- Fixed axle for one wheel of a pool robot, always wet; must not corrode.
- All distances run outward from the chassis's mounting face, in mm.
- Mounting: three bosses on radius 16, at 120°, for 3.9 screws; a central spigot, 12 across, stands 4 proud.
- Bearings: two with a 12 bore and inner rings 17 across; nothing fixed may touch the outer rings. The inner rings and the spacer between them fill 22 to 46.
- A 3.9 screw with a 16 mm washer closes the outer end and must clamp the rings.
- Around it: a turning pulley, free inside radius 33 as far as 16.7, then, within its three screw heads, inside radius 23 as far as 20; beyond that the wheel's hub.
- Load: 200 N across the axle at 39.5, and at right angles to it 93 N of belt pull at 7.8.
- Quantity: 120,000 a year.

Glass-filled PBT takes up little water and can't rust, and a moulding brings flange, taper and screw hole in one shot.

The weakest section is the bearing shoulder at 22 mm. There 200 N acts 17.5 mm further out, 3.5 N m, and the belt adds 1.3 N m across it, together 3.7 N m. On a diameter of 11.88 mm that is 23 MPa, low for this material. But in a sharp corner, even with the 0.1 mm radius that a mould may leave, the peak would be about three times that, near 70 MPa. So the corner has a radius of 0.3 mm, which a standard bearing's chamfer just clears; the peak is then about 50 MPa, under half of what the material bears.

Towards the chassis the body widens to 19 mm and is cored from behind to 19.5 mm deep. That keeps its wall near 3.5 mm, and the mouth of the core fits the spigot. The flange is 4 mm thick and 43 mm across.

The axle ends 0.3 mm short of the outer bearing's face, so the washer clamps the rings and not the axle. Two side jaws in the mould keep the bearing seats straight.

The model, in CadQuery:

```python
"""Stub axle. z runs outward from the chassis."""

import math
import cadquery as cq

LEAST_DRAFT = 0.6
BIG_PILOT = 3.1
BIG_CLEAR = 4.8
WHEEL_X = 165
BEARING_BORE = 12
BEARING_W = 8
BEARING_AT = (2, 18)
AXLE_X, AXLE_T, AXLE_SCREW_R, AXLE_FIRST = 145, 4, 16, 15


def tan(degrees):
    return math.tan(math.radians(degrees))


def corner(r, z):
    return cq.selectors.NearestToPointSelector((r, z, 0))


def pilot(z, length, d=BIG_PILOT):
    """The hole for a thread-forming screw, down from its mouth at z, with a lead-in."""
    r = d / 2 + 0.02
    return (
        cq.Workplane("XZ")
        .polyline([(0, z), (r + 0.4, z), (r, z - 0.6), (r - length * tan(LEAST_DRAFT), z - length), (0, z - length)])
        .close()
        .revolve(360, (0, 0, 0), (0, 1, 0))
    )


shoulder, r = WHEEL_X + BEARING_AT[0] - AXLE_X, BEARING_BORE / 2 - 0.06
end = WHEEL_X + BEARING_AT[1] + BEARING_W - AXLE_X - 0.3  # short, so that the screw clamps the inner rings

profile = (
    cq.Sketch()
    .polygon([
        (6.1, 0), (AXLE_SCREW_R + 5.5, 0), (AXLE_SCREW_R + 5.4, AXLE_T), (9.6, AXLE_T), (7.8, shoulder),
        (r, shoulder), (r, end - 0.6), (r - 0.6, end), (0, end),
        (0, shoulder - 2.5), (4.4, shoulder - 2.5), (6.05, 5), (6.1, 0),
    ])
    .vertices(corner(9.6, AXLE_T)).fillet(1.5).reset()
    .vertices(corner(r, shoulder)).fillet(0.3).reset()  # the shoulder's radius of 0.3 just clears the bearing's chamfer
    .vertices(corner(4.4, shoulder - 2.5)).fillet(1).reset()
)

screws = (
    cq.Workplane("XY", origin=(0, 0, -1))
    .polarArray(AXLE_SCREW_R, AXLE_FIRST, 360, 3)
    .circle(BIG_CLEAR / 2)
    .extrude(6)
)

axle = (
    cq.Workplane("XZ")
    .placeSketch(profile)
    .revolve(360, (0, 0, 0), (0, 1, 0))
    .cut(pilot(end, end - shoulder - 0.5))
    .cut(screws)
)

result = axle
```
